Between two neighbouring arms of a cargo drone runs a level strut, and one landing leg hangs from it. Positions are from the strut's middle. At each end a fitting with an eye at 97.1 mm offers a 16.2 mm socket, whose floor is at 81.1 mm and whose mouth is at 66.1 mm; a level 3.2 mm bolt hole crosses it at 73.1 mm. The leg's fitting slides over the strut through a 16.2 mm bore and is bolted at 47.5 mm toward one end, through a hole parallel to the others. A hard landing pushes up there with 330 N; ties between the legs take their sideways moments. With four to a drone, 1,200 are used a year.

The load sits off-centre, 49.6 mm from one eye and 144.6 mm from the other, so the bending at the leg is 330 x 49.6 x 144.6 / 194.2 = 12.2 N m. A 6061-T6 tube, 16 mm outside with a 2 mm wall, sees 44 MPa from that.

Plain drawn tube is enough, because the fittings do all the shaping. I saw it to 162 mm, so that it fills the space between the two socket floors. The ends have 0.5 mm chamfers to enter the sockets.

Three 3.2 mm holes are drilled in a jig: two at 73.1 mm for the end fittings and one at 47.5 mm for the leg. They all run level. The landing load bends the tube up and down, so the holes lie at mid-height, where they cost almost no strength. Turned end for end, the same piece serves the opposite hand.

CAD program (CadQuery, mm):

```python
"""Brace."""

import math
import cadquery as cq

BOLT_HOLE = 3.2  # for M3 cross bolts
LEAD = 0.5
EYE_R = 241
EYE_Y = 27
BRACE_D = 16
BRACE_WALL = 2
BRACE_SEAT = 16
BRACE_BOLT = 24
LEG_SOCKET_AT = 47.5
BRACE_HALF = EYE_R * math.sin(math.radians(30)) - EYE_Y * math.cos(math.radians(30))


def tube(d, wall, start, end, edge=0.0):
    """Along x."""
    part = (
        cq.Workplane("YZ", origin=(start, 0, 0))
        .circle(d / 2)
        .circle(d / 2 - wall)
        .extrude(end - start)
    )
    if edge:
        part = part.faces("<X or >X").edges(cq.selectors.RadiusNthSelector(-1)).chamfer(edge)
    return part


cross_holes = (
    cq.Workplane("XZ")
    .pushPoints([(x, 0) for x in (BRACE_BOLT - BRACE_HALF, LEG_SOCKET_AT, BRACE_HALF - BRACE_BOLT)])
    .circle(BOLT_HOLE / 2)
    .extrude(BRACE_D, both=True)
)

brace = tube(BRACE_D, BRACE_WALL, BRACE_SEAT - BRACE_HALF, BRACE_HALF - BRACE_SEAT, LEAD).cut(cross_holes)

result = brace
```
